- Spins and presses a friction joining tool. Heights run up from the tool's seat.
- Tool: 24 mm across, right-hand M16 stud, 20 mm long. Changed by hand, so the spindle must be held still.
- Three matched bearings, 35 × 62 mm, from 73 to 115 mm, take the thrust; a fourth sits from 252 to 266 mm. A loose spacer sleeve, 35.1 mm bore and 42 mm outside, fills the gap between their inner rings.
- A cap with a 46 mm hole surrounds the spindle from 60 mm up.
- Toothed pulley: 35 mm bore, 266 to 296 mm, 6 mm key. An M35 × 1.5 lock nut above it, to 304 mm, clamps the whole stack.
- A 20 mm ball screw on the same axis dips from above down to 214 mm.
- 5,880 N in use, 9,000 N at most; 19 N m; 4,500 rpm.
- 300 a year.

The thrust enters at the nose, so a shoulder there, 43 mm across behind the 35 mm seats, passes it to the bearings: 9,000 N / 423 mm² = 21 MPa. In 42CrMo4 that is light. The nose clears the cap by 1.5 mm all round and tapers to 28 mm at the tool.

The journals and the nut's thread are turned in one set-up against the tailstock, and the journals are then ground. Between them the shaft drops to 33 mm, so the nose bearings slide over most of its length freely.

From the top a 22 mm bore, 95 mm deep, swallows the ball screw with 1 mm to spare all round and 5 mm below. That leaves 3 mm under the pulley's key seat, enough for 19 N m, which twists it with about 7 MPa.

A 6.6 mm cross hole through the nose takes a bar that holds the spindle while the tool is unscrewed.

CAD program (CadQuery, mm):

```python
"""Spindle. The tool's seat lies at z = -680, and z points up."""

import cadquery as cq

TIGHT = 0.012  # added to a shaft that is pressed into a bearing, k5; keyed hubs share it as a transition fit
M16_PITCH = 2
SPINDLE_BEARING_BORE = 35  # 7007 at the nose, 6007 at the tail
PULLEY_W = 24
SPINDLE_NUT_M, SPINDLE_NUT_H = 35, 8
SHELF_Z = -378
QUILL_TOP = SHELF_Z + 3
QUILL_L = 235
NOSE_Z = QUILL_TOP - QUILL_L
CAP_SPIGOT = 3
SPINDLE_TOP = QUILL_TOP - 1
SPINDLE_END = -680
EDGE = 0.5  # chamfer of the square outside corners

KEY_W, KEY_L, KEY_DEPTH = 6, 18, 3.5

SPINDLE_BORE = (22, 95)  # takes the end of the ball screw
JOURNAL, WAIST, NOSE_R = (SPINDLE_BEARING_BORE + TIGHT) / 2, 16.5, 21.5
SPINDLE_SHOULDER, SPIN_PULLEY_Z, NUT_RELIEF = NOSE_Z + CAP_SPIGOT, SPINDLE_TOP - SPINDLE_NUT_H, (32.7, 3)
SPINDLE_SECTION = [
    (0, SPINDLE_END),
    (14, SPINDLE_END),
    (NOSE_R, SPINDLE_END + 26),
    (NOSE_R, SPINDLE_SHOULDER - EDGE),
    (NOSE_R - EDGE, SPINDLE_SHOULDER),
    (JOURNAL, SPINDLE_SHOULDER),
    (JOURNAL, SPINDLE_SHOULDER + 50),
    (WAIST, SPINDLE_SHOULDER + 53),
    (WAIST, SPINDLE_TOP - 63),
    (JOURNAL, SPINDLE_TOP - 60),
    (JOURNAL, SPIN_PULLEY_Z - NUT_RELIEF[1]),
    (NUT_RELIEF[0] / 2, SPIN_PULLEY_Z - NUT_RELIEF[1]),
    (NUT_RELIEF[0] / 2, SPIN_PULLEY_Z),
    (SPINDLE_NUT_M / 2, SPIN_PULLEY_Z),
    (SPINDLE_NUT_M / 2, SPINDLE_TOP - EDGE),
    (SPINDLE_NUT_M / 2 - EDGE, SPINDLE_TOP),
    (0, SPINDLE_TOP),
]
SPINDLE_TOMMY = SPINDLE_END + 46  # a bar through the nose holds the spindle while the tool is changed
SPINDLE_KEY_Z = SPIN_PULLEY_Z - PULLEY_W / 2 - 2
TOMMY_D = 6.6

# Tapped M16 at the nose; the blind hole is drilled three pitches deeper.
spindle = (
    cq.Workplane("XZ")
    .polyline(SPINDLE_SECTION)
    .close()
    .revolve(360, (0, 0), (0, 1))
    .faces(">Z")
    .workplane()
    .hole(*SPINDLE_BORE)
    .faces("<Z")
    .workplane()
    .hole(16, 24)
    .faces("<Z")
    .workplane()
    .hole(16 - M16_PITCH, 24 + 3 * M16_PITCH)
)

tommy_hole = (
    cq.Workplane("YZ", origin=(0, 0, SPINDLE_TOMMY))
    .circle(TOMMY_D / 2)
    .extrude(NOSE_R + 1, both=True)
)
key_seat = (
    cq.Workplane("YZ", origin=(SPINDLE_BEARING_BORE / 2 - KEY_DEPTH, 0, SPINDLE_KEY_Z))
    .slot2D(KEY_L, KEY_W, 90)
    .extrude(SPINDLE_BEARING_BORE / 2)
)

result = spindle.cut(tommy_hole).cut(key_seat)
```
